- Presses a 4 mm felt wiper flat against the end of a roller block, so that the felt cleans a rail on three sides as the carriage moves.
- Datum: the rail's outer face (x outwards) and its mid-height (z).
- Rail: 40 high, 21 thick. The beam's wall lies at x = −25.
- The block's end face runs from x = 1 to 23, with M4 threads at x = 13, z = ±13.
- It must never touch the rail; the carriage's play stays under 0.5 mm.
- Load: only the felt's drag. Paint mist and grease.
- It is needed at left and right corners alike, 240 a year.

Felt needs backing close to the edge that wipes, or it folds over. A flat C does that: a 2 mm S235 plate, laser-cut, tumbled and blackened.

The opening stays 1 mm off the rail above, below and outside, which is twice the carriage's play. Two arms, 12 mm high, reach to x = −22. They back the felt over the rail's full thickness and stop 3 mm short of the beam. The web between them is 22 wide, like the block's end face.

The plate alone backs the felt's arms only when the wiper trails. When it leads, the drag pushes them off the plate toward the block, whose face begins at x = 1 and doesn't reach behind them. So the felt must be glued to the plate, with a grease-proof contact adhesive, before the two are screwed on.

Outline and both 4.5 mm holes are symmetrical about the rail's mid-height. Turned over, the same plate fits the opposite hand, so one piece serves every corner.

The model, in OpenSCAD:

```openscad
// Wiper plate, lying flat on z = 0.
//
// x runs outwards from the beam's middle, and y is the height above the floor:
// the brief's datum, the rail's outer face at mid-height, is at x = 150, y = 160.

$fn = 96;

CLEAR = 4.5;
SHEET = 2;
BEAM_WIDTH = 250;
BEAM_HEIGHT = 150;
BEAM_CORNER = 15;
BEAM_BOTTOM = 45;
BEAM_TOP = BEAM_BOTTOM + BEAM_HEIGHT;
RAIL_SEAT = [35, 4];
RAIL_WIDTH = 21;
RAIL_HEIGHT = 40;
RAIL_Z = BEAM_TOP - BEAM_CORNER - RAIL_HEIGHT / 2;
RAIL_BACK = BEAM_WIDTH / 2 + RAIL_SEAT[1];
RAIL_FACE = RAIL_BACK + RAIL_WIDTH;
BLOCK_X = RAIL_FACE + 1;
BLOCK_THICK = 22;
WIPER_FROM = BEAM_WIDTH / 2 + 3;
WIPER_HEIGHT = 66;
WIPER_HOLES = [for (z = [-13, 13]) [BLOCK_X + 12, RAIL_Z + z]];


module oblong(x, y, width, height, corner) {
    translate([x, y])
        offset(r = corner)
            square([width - 2 * corner, height - 2 * corner], center = true);
}


// A C that reaches round the rail, gap away from it.
module wiper(thick, gap) {
    outer = BLOCK_X + BLOCK_THICK;
    linear_extrude(height = thick)
        difference() {
            oblong((WIPER_FROM + outer) / 2, RAIL_Z, outer - WIPER_FROM, WIPER_HEIGHT, 3);
            translate([0, RAIL_Z - RAIL_HEIGHT / 2 - gap])
                square([RAIL_FACE + gap, RAIL_HEIGHT + 2 * gap]);
            for (p = WIPER_HOLES)
                translate(p)
                    circle(d = CLEAR);
        }
}


wiper(SHEET, 1);
```
